A robot's forearm leaves its elbow joint at a right angle, and this piece makes the turn with the wires inside. Measured from the point where the two axes cross, the 72 mm flange of the 76 mm elbow joint seats at 44.85 mm along the first axis, with a 67.91 mm spigot 6.7 mm long and eight radial M2.5 screws 3.5 mm in from the seat. The 64 mm forearm tube seats at 45.5 mm along the second, with a 55.91 mm spigot 6.2 mm long and six M2.5 screws 3.25 mm in. Each spigot has a notch for a 3 mm dowel and a 1 mm O-ring at its shoulder. The elbow turns the piece about the first axis with up to 28 N m, which bends it at the second; it works among splashes and dust, and 2,500 are made a year.

A hollow right angle that tapers from 76 to 64 mm would waste most of a solid block. At 2,500 a year I die cast it in A380 and powder coat it.

The hollow is formed by two slides, one from each end, that meet on the mitre. Each narrows by 1.5° a side so that it can be drawn, and curves toward the inside of the bend to follow the outer skin.

The casting carries 0.6 mm of stock in the sockets and on the end faces, which are milled together with the band seats. Each lip is 3 mm thick. At the smaller one 28 N m gives under 15 MPa, screw holes included. Chamfers of 1.4 mm squeeze the O-rings.

The screws are countersunk from outside and lie in a 1 mm deep seat that a rubber band can cover. Both dowel holes are on the inside of the bend and reamed to 2.98 mm, so the dowels stay put when a seam is opened.

The model, in CadQuery:

```python
"""Elbow bend."""

import math
import cadquery as cq

ELBOW_OFFSET = 92.85
STOCK = 0.6
SEAM_GAP = 1
BAND_T = 1
LIP_T = 3
DOWEL_D = 3
SEAM_DOWEL_IN = 2.5
DOWEL_PRESS = 0.01  # a side: the hole that holds an ISO 2338 m6 dowel is reamed under size
O_RING_CHAMFER = 1.4


def tan(degrees):
    return math.tan(math.radians(degrees))


class Size:
    """One size of joint. The origin is where its axis (z, toward the cap) crosses its side port's axis (x)."""

    def __init__(self, r, out, band, seam_screws):
        self.r = r  # barrel
        self.out = out  # to the mouth at the output
        self.band = band  # width of the seam band
        self.seam_screws = seam_screws  # thread, length, count
        self.lip_r = self.r - BAND_T
        self.socket_r = self.lip_r - LIP_T
        self.z_lip = -self.out - SEAM_GAP


MEDIUM = Size(r=38, out=47, band=7, seam_screws=(2.5, 8, 8))
SMALL = Size(r=32, out=42.5, band=6.5, seam_screws=(2.5, 8, 6))
BEND_X, BEND_Z = 45.5, ELBOW_OFFSET + MEDIUM.z_lip
BEND_DEPTH, BEND_SHIFTS = 60, (12.3, -8.6)  # the hollow from each end curves toward the inside of the bend


def countersunk(d, depth):
    """The seat of an ISO 10642 screw, from the origin inward along -x."""
    head, r = 1.12 * d, d / 2 + 0.1
    return (
        cq.Workplane("XY")
        .polyline([(0.1, 0), (-depth, 0), (-depth, r), (r - head, r), (0.1, head + 0.1)])
        .close()
        .revolve(360, (0, 0, 0), (1, 0, 0))
    )


def lip_cut(j):
    """What is machined off a seam's outer half: end face, socket, the band's seat, the radial screw seats and the dowel's hole."""
    cut = (
        cq.Workplane("XZ")
        .polyline([
            (0, -j.band), (j.socket_r, -j.band),
            (j.socket_r, -O_RING_CHAMFER), (j.socket_r + O_RING_CHAMFER, 0),
            (j.lip_r, 0), (j.lip_r, -j.band),
            (j.r + 3, -j.band), (j.r + 3, 2), (0, 2),
        ])
        .close()
        .revolve(360, (0, 0, 0), (0, 1, 0))
    )
    thread, _, count = j.seam_screws
    screw = countersunk(thread, LIP_T + 1).translate((j.lip_r, 0, -j.band / 2))
    for k in range(count):
        cut = cut.union(screw.rotate((0, 0, 0), (0, 0, 1), (k + 0.5) * 360 / count))

    # Pressed into the lip, under the band; it stands into the socket, so that the spigot goes in at one angle only.
    dowel = (
        cq.Workplane("YZ", origin=(j.lip_r, 0, SEAM_DOWEL_IN - j.band))
        .circle(DOWEL_D / 2 - DOWEL_PRESS)
        .extrude(-(LIP_T + 1))
    )
    return cut.union(dowel)


BEND_SEAMS = (
    (MEDIUM, cq.Location((0, 0, BEND_Z))),
    (SMALL, cq.Location((BEND_X, 0, 0), (0, 1, 0), 90)),
)
# turned so that the forearm tube fits either way round
BEND_LIPS = (BEND_SEAMS[0], (SMALL, BEND_SEAMS[1][1] * cq.Location((0, 0, 0), (0, 0, 1), 180)))
BEND_CORNER = (BEND_X - SMALL.band - 0.4, BEND_Z - MEDIUM.band - 0.4)
BEND_MITRE = cq.Plane(origin=(BEND_CORNER[0], 0, BEND_CORNER[1]), xDir=(1, 0, 1), normal=(-1, 0, 1))


def bend_skin():
    (x, z), steps = BEND_CORNER, 8
    wires = []
    for k in range(steps + 1):
        angle = math.pi / 2 * k / steps
        share = math.sin(angle) ** 2
        reach = x + (z - x) * share
        c, s = math.cos(angle), math.sin(angle)
        plane = cq.Plane(origin=(x - reach * c, 0, z - reach * s), xDir=(-c, 0, -s), normal=(-s, 0, c))
        wires.append(cq.Workplane(plane).circle(MEDIUM.r + (SMALL.r - MEDIUM.r) * share).val())
    skin = cq.Workplane(obj=cq.Solid.makeLoft(wires))
    for j, seam in BEND_SEAMS:
        end = cq.Workplane("XY", origin=(0, 0, -j.band - 0.4)).circle(j.r - 0.1).extrude(j.band + 0.4 + STOCK)
        skin = skin.union(cq.Workplane(obj=end.val().moved(seam)))
    return skin


def bend_room(end):
    j, seam = BEND_SEAMS[end]
    wires = []
    for depth in range(0, BEND_DEPTH + 1, 10):
        shift = BEND_SHIFTS[end] * (depth / BEND_DEPTH) ** 3
        wires.append(
            cq.Workplane("XY", origin=(shift, 0, STOCK - depth))
            .circle(j.socket_r - STOCK - depth * tan(1.5) - abs(shift))
            .val()
        )
    room = cq.Workplane(obj=cq.Solid.makeLoft(wires).moved(seam))
    side = cq.Workplane(BEND_MITRE).rect(300, 300).extrude(-150 if end else 150)
    return room.intersect(side)


bend = bend_skin()
for end, (j, seam) in enumerate(BEND_LIPS):
    bend = bend.cut(bend_room(end))
    bend = bend.cut(cq.Workplane(obj=lip_cut(j).val().moved(seam)))

result = bend
```
